Each drive wheel of our robot slides up and down on two upright 12 mm rods, 90 mm apart, with M6 threads in their ends. This part holds the rods at the bottom and at the top.

Take the point midway between the rods as datum. At the bottom it stands on a 5 mm plate with two M6 clearance holes at ±20 mm on the rod line, and two 6 mm dowels at ±55 mm, 10 mm to the side away from the wheel. It stands in an opening 128 mm long, which reaches 22 mm to that side and 23 mm to the other. At the top it carries two rubber buffers with M6 studs at ±20 mm, and the 28 mm springs round the rods press on it. There is 20 mm of height at the top, but only 17.5 mm at the bottom: the cap that clamps the wheel's axle comes down that near to the plate.

Expect 200 N across each rod end. We build 200 robots a year with two wheels each, so 800 pieces.

One part can do both jobs if the top one is simply turned over, so I give it every hole that either place needs.

It is milled from 6061, 124 x 36 x 16 mm, with 4 mm corners to suit the opening. Each rod stands 10 mm deep in a 12 mm socket with a small lead-in. At 200 N that is 200 / (12 x 10) = 1.7 MPa. The 6 mm under the socket takes a countersunk M6 screw, which pulls the rod down and leaves the outer face flush, as the plate needs.

Two M6 threads at ±20 mm hold the plate's screws below and the buffers above. The dowel holes are 6.1 mm, so the block slips over dowels that are fixed in the plate. The 36 mm width supports the springs all round, apart from the edge of one dowel hole under each.

The part in FreeCAD (millimetres):

```python
"""Rod block."""

import FreeCAD as App
import Part
from FreeCAD import Vector

CLEAR = {2: 2.4, 3: 3.4, 4: 4.5, 5: 5.5, 6: 6.6, 8: 9, 12: 13}
SUNK = 2.24  # countersunk head over thread
UNIT_Y, UNIT_LONG, UNIT_WIDE, ROD_X, ROD_D, SOCKET_DEEP = 170, 124, 36, 45, 12, 10
BLOCK_DOWEL = (55, 160)
DOWEL_SLIP = 6.1
BLOCK_HIGH = 16
BLOCK_TAP_X = 20
UP = Vector(0, 0, 1)
DOWN = Vector(0, 0, -1)


def holes(shape, z, way, spots, d, depth=None, sunk=0):
    """Holes into a shape from height z, along way. depth: of a blind one, with a flat floor."""
    tools = []
    for x, y in spots:
        mouth = Vector(x, y, z)
        if depth:
            tools.append(Part.makeCylinder(d / 2, depth, mouth, way))
        else:
            tools.append(Part.makeCylinder(d / 2, BLOCK_HIGH + 2, mouth - way, way))
        if sunk:
            tools.append(Part.makeCone(sunk / 2, 0, sunk / 2, mouth, way))
    for tool in tools:
        shape = shape.cut(tool)
    return shape


def across(x, y=0):
    return [(x, y), (-x, y)]


block = Part.makeBox(UNIT_LONG, UNIT_WIDE, BLOCK_HIGH, Vector(-UNIT_LONG / 2, -UNIT_WIDE / 2, 0))
block = block.makeFillet(4, [e for e in block.Edges if e.BoundBox.ZLength > BLOCK_HIGH / 2])
block = holes(block, BLOCK_HIGH, DOWN, across(ROD_X), ROD_D, SOCKET_DEEP, ROD_D + 1)
block = holes(block, 0, UP, across(ROD_X), CLEAR[6], sunk=SUNK * 6)
block = holes(block, 0, UP, across(BLOCK_TAP_X), 6)
block = holes(block, 0, UP, across(BLOCK_DOWEL[0], BLOCK_DOWEL[1] - UNIT_Y), DOWEL_SLIP)

result = block.removeSplitter()
Part.show(result)
```
